A robot's leg swings sideways about a motor at the hip, from 10° inward to 80° outward. The leg's cover turns with it and has a window on its outer side, through which the motor would show. A fixed piece is to fill that window.

Datum: the swing axis, which runs fore and aft, at the motor's middle.
- Motor case: 18 mm fore and aft, 10 mm to each side, 10 mm below and 30 mm above the axis. Its underside has two M2 threads, 12 mm fore and aft. The plates on its front and rear begin 12 mm above the axis.
- Output discs of radius 9 begin 18.4 mm fore and aft. The fork on them passes 27 mm below the axis.
- Window: 44.6 mm long fore and aft, from 14 mm below the axis to the cover's top, 20.3 mm above it; the cover's round skin has a radius of 20.3 mm.
- It bears only handling, no drive load.
- One design for left and right; 10,000 a year.

A surface that fills the window at every leg angle must be round about the swing axis. So the cap is a barrel of radius 17.5 mm, 39 mm long, which leaves 2.8 mm to the window at each end. Seven low ribs at 5.5 mm pitch rise to radius 19.8, half a millimetre inside the cover's skin.

The barrel ends 11 mm above the axis, below the plates on the motor's front and rear. Alone it would leave the top 9 mm of the window open, and the motor would show there. So a flat wall stands on it, 2 mm thick and 34 mm long, that begins 10.2 mm to the side of the axis and rises between the plates to 21 mm above it, with 1 mm to each plate. With the leg 80° out, the window's lower edge is at least 14 × sin 80° = 13.8 mm to the side of the axis, so it passes outside the wall, which ends at 12.2 mm.

It is moulded in ABS, which is enough for a piece that bears only handling. Walls are 2 mm, and the barrel is hollow and open toward the motor. Its end walls begin 10.2 mm to the side of the axis, so they pass outside the 9 mm output discs.

A 2 mm foot reaches under the motor and takes both screws. Their holes are slots that run out to the foot's edge. The mould opens sideways, and closed holes at right angles to that would need slides.

The model, in CadQuery:

```python
"""Hip cap. A barrel with low ribs, open toward the motor, on the hip's swing axis, with a flat wall on top; its foot is screwed under the motor. From the datum, X runs fore and aft, Y up and Z out to the side."""

import math
import cadquery as cq

WALL = 2
DRAFT, BOSS_DRAFT = 1, 0.6
SERVO_NOSE = 10
SERVO_SIDE = 10
NOSE_HOLES = (-12, 12)
SCREW_HOLE = 2.2
DRUM_R, DRUM_HALF, DRUM_TOP = 17.5, 19.5, 11  # the barrel on each hip roll axis, in the window of the hip's cover; its top is so far above the axis
DRUM_RIBS, DRUM_PITCH, DRUM_RIB, DRUM_RIB_R = 7, 5.5, 2.2, 19.8
DRUM_FOOT = 4.5  # its foot reaches so far past the axis, and its ribs end so far short of it
TOP_WALL = (34, 21)  # the flat wall on the barrel, between the plates: its length, and how far above the axis it ends


def prism(wide, y0, y1, r, z0, z1, draft=DRAFT):
    """A rounded oblong, true at z0, drawn in by the draft toward z1."""
    face = cq.Sketch().rect(wide, y1 - y0).vertices().fillet(r)
    return cq.Workplane("XY", origin=(0, (y0 + y1) / 2, z0)).placeSketch(face).extrude(z1 - z0, taper=draft)


def barrel(r):
    """A round bar on the swing axis."""
    return cq.Workplane("YZ", origin=(-30, 0, 0)).circle(r).extrude(60)


def drum_room():
    """For the servo, and the hollow of the barrel beside it."""
    lean = math.tan(math.radians(BOSS_DRAFT))
    nose = lambda z: -SERVO_NOSE + (z - DRUM_FOOT) * lean
    above = (
        cq.Workplane("YZ", origin=(-30, 0, 0))
        .polyline([(nose(-9), -9), (30, -9), (30, 25), (nose(25), 25)])
        .close()
        .extrude(60)
    )
    top = DRUM_TOP - WALL
    inside = barrel(DRUM_R - WALL).intersect(prism(2 * (DRUM_HALF - WALL), top - 30, top, 1, DRUM_FOOT, 25))
    servo = cq.Workplane("XY", origin=(0, 0, -9)).rect(60, 60).extrude(SERVO_SIDE + 0.2 + 9)
    return above.intersect(inside.union(servo))


flank, tip = 0.55, DRUM_RIB_R - DRUM_RIB / 2
ridge = (
    cq.Workplane("XY")
    .moveTo(-DRUM_RIB / 2 - flank, SERVO_NOSE + 1)
    .lineTo(-DRUM_RIB / 2, tip)
    .threePointArc((0, DRUM_RIB_R), (DRUM_RIB / 2, tip))
    .lineTo(DRUM_RIB / 2 + flank, SERVO_NOSE + 1)
    .close()
    .revolve(360, (0, 0, 0), (1, 0, 0))
)
seat = SERVO_NOSE + WALL

cap = prism(2 * DRUM_HALF, -seat, DRUM_TOP, 0.8, DRUM_FOOT, 25).intersect(barrel(DRUM_R))
for k in range(DRUM_RIBS):
    cap = cap.union(ridge.translate(((k - (DRUM_RIBS - 1) / 2) * DRUM_PITCH, 0, 0)))
cap = (
    cap.intersect(prism(60, DRUM_TOP - 40, DRUM_TOP, 1, DRUM_FOOT, 25))
    .union(prism(2 * DRUM_HALF, -seat, DRUM_TOP, 0.8, DRUM_FOOT, -DRUM_FOOT, BOSS_DRAFT))
    .union(prism(TOP_WALL[0], DRUM_TOP - 1, TOP_WALL[1], 0.5, SERVO_SIDE, SERVO_SIDE + 0.2 + WALL))  # rooted 1 mm deep in the barrel; the servo's room trims its inner face
    .cut(drum_room())
)

# screw slots, open at the foot and a little wider there
r, low = SCREW_HOLE / 2, -DRUM_FOOT - 2
lean = math.asin(0.1 / -low)
c, s = math.cos(lean), math.sin(lean)
for x in NOSE_HOLES:
    slot = (
        cq.Workplane("XZ", origin=(0, 30, 0))
        .moveTo(x - (r + 0.1) * c, low + (r + 0.1) * s)
        .lineTo(x - r * c, r * s)
        .threePointArc((x, r), (x + r * c, r * s))
        .lineTo(x + (r + 0.1) * c, low + (r + 0.1) * s)
        .close()
        .extrude(60)
    )
    cap = cap.cut(slot)

result = cap
```
